- Closes the back of a wafer coater's cabinet and takes its supply lines. Origin: middle of the lower edge; x runs to the machine's right, seen from the front; mm.
- Polypropylene side panels, 8 thick, outer faces at x ±160, and a floor at height 0 to 8 end 6 inside the outer face. The deck rests at 407 with 20 kg × 9.81 / 4 = 49 N.
- Clear window, 280 × 262, centred at height 182; M4 screws at x ±124, heights 60 and 304. It comes off for service.
- To be reached behind it: vacuum switch (x -119 to -89, height 194 to 224) and fuses (x 64 to 113, height about 239).
- Cable glands at height 18: M16 × 1.5 at x 123, M12 × 1.5 at x 97.
- Tube unions M14 × 1 at height 25, x 41 and 16; four spare places follow at 25 pitch.
- Polypropylene exhaust pipe, 20 outside, at x -117, height 25; its joint must be tight.
- Solvent splashes. Yearly need: 150.

Service access and the supply lines share this wall, so I keep them apart: one large opening above, all the lines in a low band beneath the window.

It is routed from 8 mm PP sheet, which resists the solvents and welds to the side panels, floor and exhaust pipe. Rebates 2 deep at the sides and bottom locate the neighbours during welding.

- **Opening:** 265 × 224, from height 72 to 296, so both the fuses and the vacuum switch lie within it. The window still laps it by 7.5 at the sides.
- **Window screws:** they turn in brass M4 inserts, because the window comes off repeatedly and a thread cut in PP would wear. At least 5.5 of sheet stays between an insert's hole and the opening.
- **Glands and unions:** tapped straight into the sheet; 8 mm gives the M16 thread five turns.
- **Exhaust:** a 20.1 hole fits the pipe closely enough to weld it in.

The four spare tube places are routed now, with two more holes above the glands and three spare M4 insert holes. Left open, all nine would let splashed solvent reach the mains wiring behind. So the six holes for lines, 10 to 13 wide, stop 1.5 short of the inner face, and are drilled through only when used. They are routed flat-bottomed, since a drill's point would break through. The insert holes do go through, and each spare insert is shut with an M4 × 6 screw on a 0.8 washer. The screw then reaches 5.2 deep, clear of the side panel's end, which lies 6 deep behind two of them.

The model, in FreeCAD:

```python
"""Rear panel. z counts from 15 below its lower edge, so heights in the brief are z - 15; the outer face is at y = 0."""

import FreeCAD as App
import Part
from FreeCAD import Vector

FRONT = Vector(0, -1, 0)
INSERT_HOLE = {4: 5, 5: 6, 8: 9}


def corners(x, y, z=0):
    return [Vector(i * x, j * y, z) for j in (-1, 1) for i in (-1, 1)]


WIDTH = 320
WALL = 8
CORNER_R = 5
FOOT_H = 15
DECK_Z = 430
DECK_T = 8
FLOOR_Z, RIM_Z = FOOT_H + WALL, DECK_Z - DECK_T
IN_X = WIDTH / 2 - WALL
DADO_DEPTH = 2
WINDOW_Z = 197
OPENING_W, OPENING_H, OPENING_R, OPENING_Z = 265, 224, 6, 199
WINDOW_SCREWS = corners(124, 122)
SPARE_INSERTS = [(152, 62), (152, 318), (66, 34)]  # each shut with an M4 x 6 screw on a washer
PORT_X = 41
PORT_PITCH = 25
PORT_Z = 40
PORTS = [(PORT_X - k * PORT_PITCH, PORT_Z) for k in range(6)]  # purge, air, four spare
MAINS_GLAND, DATA_GLAND = (123, 33), (97, 33)
SPARE_HOLES = [(MAINS_GLAND[0], 55, 10), (DATA_GLAND[0], 55, 10), *[(x, z, 13) for x, z in PORTS[2:5]], (*PORTS[5], 12)]
SPARE_SKIN = 1.5  # left at the inner face against splashes, until a spare hole is used
REAR_THREADS = [(*MAINS_GLAND, 16, 1.5), (*DATA_GLAND, 12, 1.5), *[(x, z, 14, 1) for x, z in PORTS[:2]]]  # x, z, diameter and pitch; glands to EN 60423
OUTLET_X = -117
PIPE_D = 20
PIPE_SEAT = PIPE_D + 0.1


def slab(half, bottom, top, depth):
    """An upright plate from y = 0 to y = depth."""
    points = [Vector(-half, 0, bottom), Vector(half, 0, bottom), Vector(half, 0, top), Vector(-half, 0, top)]
    return Part.Face(Part.makePolygon(points + points[:1])).extrude(Vector(0, depth, 0))


def drill(places, d, depth, way):
    return [Part.makeCylinder(d / 2, depth, p, way) for p in places]


def end_wall(inward):
    """The panel before its holes: rebated for the side panels and the floor."""
    half = WIDTH / 2
    skin = slab(half, FOOT_H, RIM_Z, inward * (WALL - DADO_DEPTH))
    outer = [e for e in skin.Edges
             if abs(e.CenterOfMass.y) < 1e-6 and abs(abs(e.CenterOfMass.x) - half) < 1e-6]
    skin = skin.makeFillet(CORNER_R, outer)
    field = slab(IN_X, FLOOR_Z, RIM_Z, inward * WALL)
    return skin.fuse(field).removeSplitter()


opening = Part.makeBox(OPENING_W, WALL, OPENING_H, Vector(-OPENING_W / 2, -WALL, OPENING_Z - OPENING_H / 2))
opening = opening.makeFillet(OPENING_R, [e for e in opening.Edges if abs(e.Length - WALL) < 1e-6])

holes = [*REAR_THREADS, (OUTLET_X, PORT_Z, PIPE_SEAT)]
cutters = [opening]
for x, z, d, *_ in holes:
    cutters += drill([Vector(x, 0, z)], d, WALL, FRONT)
for x, z, d in SPARE_HOLES:
    cutters += drill([Vector(x, 0, z)], d, WALL - SPARE_SKIN, FRONT)
inserts = [Vector(s.x, 0, WINDOW_Z + s.y) for s in WINDOW_SCREWS] + [Vector(x, 0, z) for x, z in SPARE_INSERTS]
cutters += drill(inserts, INSERT_HOLE[4], WALL, FRONT)

result = end_wall(-1).cut(cutters).removeSplitter()
Part.show(result)
```
